In a robot's forearm, this housing keeps three 100 mm gear wheels in oil, on the arm's axis at 19 to 85 mm from its rear face, with their 48 mm pinions 70 mm off that axis at 90, 210 and 330 degrees. The rear face meets a 226 mm flange with M10 threads on a 160 mm circle, every 60 degrees from 0 and at 30, 150 and 270, and 10 mm pins at 99 mm radius, 0 and 180 degrees; the front, at 119 mm, carries a reducer with a 140 mm spigot 10 mm long, a 208 mm rim, M8 screws on a 190 mm circle in fives, 10 degrees apart, about 40, 130, 220 and 310 degrees, and an 8 mm pin at 85. It passes on 2,100 N m of torque and 1,200 N m of bending, its weight loads the elbow, and 150 are needed a year.

Weight at the end of an arm argues for aluminium, and the branching room inside for a casting: A356, sand-cast on one core and heat-treated to T6.

The core forms a 108 mm room for the wheels and three 56 mm pockets for the pinions, with 4 mm of air round the teeth. The pockets stop 30 mm short of the front, so the M8 threads, 21 mm deep, stand in solid metal. Outside, the body tapers from 226 to 210 mm.

The nine M10 screws go in from the front. Their heads are sunk 43 mm, under the reducer, and clamp 76 mm of metal. This costs wall: 1.5 mm remains between the head holes and the reducer's register, 2.5 mm to the nearest M8 threads and 3.5 mm to the pinion pockets. I accept that, since the reducer's spigot backs the thinnest one.

Both faces, the register and the holes are milled. The two pins hold the gear centres. Two M18 plugs fill and drain the oil.

The model, in CadQuery:

```python
"""Gear housing. x runs forward along the arm's axis from the wrist centre: the rear face lies at -337, the front at -218. Angles run from y toward z."""

from math import cos, radians, sin
import cadquery as cq

COARSE = {8: 1.25}  # ISO 261 pitches
LEAD_IN = 0.5


def polar(radius, angle):
    return radius * cos(radians(angle)), radius * sin(radians(angle))


def ring(radius, angles):
    return [polar(radius, a) for a in angles]


def evenly(count, first=0):
    return [first + 360 * k / count for k in range(count)]


def in_groups(first, count, pitch):
    return [a + pitch * (k - (count - 1) / 2) for a in evenly(4, first) for k in range(count)]


A4_SPIGOT, A4_BACK = 140, 10
A4_CASE = (95, in_groups(40, 5, 10))
CARRIER_DOWEL = (8, 20)
A4_CASE_DOWEL = (A4_CASE[0], [85])

WRIST_SEAM, A4_SEAT = -337, -218
WRIST_R = {WRIST_SEAM: 113, A4_SEAT: 105}
GEAR_HOUSING = [(WRIST_SEAM, 0), (WRIST_SEAM, WRIST_R[WRIST_SEAM]), (-250, 106), (A4_SEAT, WRIST_R[A4_SEAT]), (A4_SEAT, 0)]
MODULE = 2
PINION_TEETH = 22
WHEEL_TEETH = 48
DRIVE_ANGLE = {"A4": 90, "A5": 210, "A6": 330}
DRIVE_AT = ring(MODULE * (PINION_TEETH + WHEEL_TEETH) / 2, DRIVE_ANGLE.values())
HOUSING_SCREWS = (80, sorted(evenly(6) + evenly(3, 30)))
HOUSING_GRIP = 76
SEAM_DOWEL = (10, 20)
HOUSING_PINS = ring(99, (0, 180))  # they set the centres of the three spur pairs
GEAR_ROOM_R, PINION_ROOM_R, PINION_ROOM_END = 54, 28, A4_SEAT - 30
HOUSING_PLUGS = ((-284, 90), (-258, 200))

seam = cq.Workplane("YZ", origin=(WRIST_SEAM, 0, 0))
seat = cq.Workplane("YZ", origin=(A4_SEAT, 0, 0))

gear_housing_skin = cq.Workplane("XY").polyline(GEAR_HOUSING).close().revolve(360, (0, 0, 0), (1, 0, 0))

gear_room = seam.workplane(offset=-10).circle(GEAR_ROOM_R).extrude(A4_SEAT - WRIST_SEAM + 20)
pinion_rooms = (
    cq.Workplane("YZ", origin=(WRIST_SEAM - 10, 0, 0))
    .pushPoints(DRIVE_AT)
    .circle(PINION_ROOM_R)
    .extrude(PINION_ROOM_END - WRIST_SEAM + 10)
    .faces(">X")
    .edges()
    .fillet(4)
)

# A bore that takes the reducer's spigot, with a lead-in chamfer at its mouth.
spigot_r, spigot_floor = A4_SPIGOT / 2, A4_SEAT - A4_BACK - 2
register = (
    cq.Workplane("XY")
    .polyline([
        (A4_SEAT, 0),
        (A4_SEAT, spigot_r + LEAD_IN),
        (A4_SEAT - LEAD_IN, spigot_r),
        (spigot_floor, spigot_r),
        (spigot_floor, 0),
    ])
    .close()
    .revolve(360, (0, 0, 0), (1, 0, 0))
)

housing = gear_housing_skin.cut(gear_room).cut(pinion_rooms).cut(register)

housing = (
    housing
    .copyWorkplane(seat)
    .pushPoints(ring(*HOUSING_SCREWS))
    .cboreHole(11, 17, A4_SEAT - WRIST_SEAM - HOUSING_GRIP)
    .copyWorkplane(seam)
    .pushPoints(HOUSING_PINS)
    .circle(SEAM_DOWEL[0] / 2)
    .cutBlind(SEAM_DOWEL[1] / 2 + 1)
    .copyWorkplane(seat)
    .pushPoints(ring(*A4_CASE))
    .hole(8 - COARSE[8], 21 + 2 * COARSE[8])
    .copyWorkplane(seat)
    .pushPoints(ring(*A4_CASE))
    .hole(8, 21)
    .copyWorkplane(seat)
    .pushPoints(ring(*A4_CASE_DOWEL))
    .hole(CARRIER_DOWEL[0], CARRIER_DOWEL[1] / 2 + 1)
)

for x, a in HOUSING_PLUGS:
    mouth = cq.Plane(origin=(x, *polar(105 + 5, a)), xDir=(1, 0, 0), normal=(0, *polar(1, a)))
    housing = housing.copyWorkplane(cq.Workplane(mouth)).pushPoints([(0, 0)]).cboreHole(18, 25, 5, 5 + 18)

result = housing
```
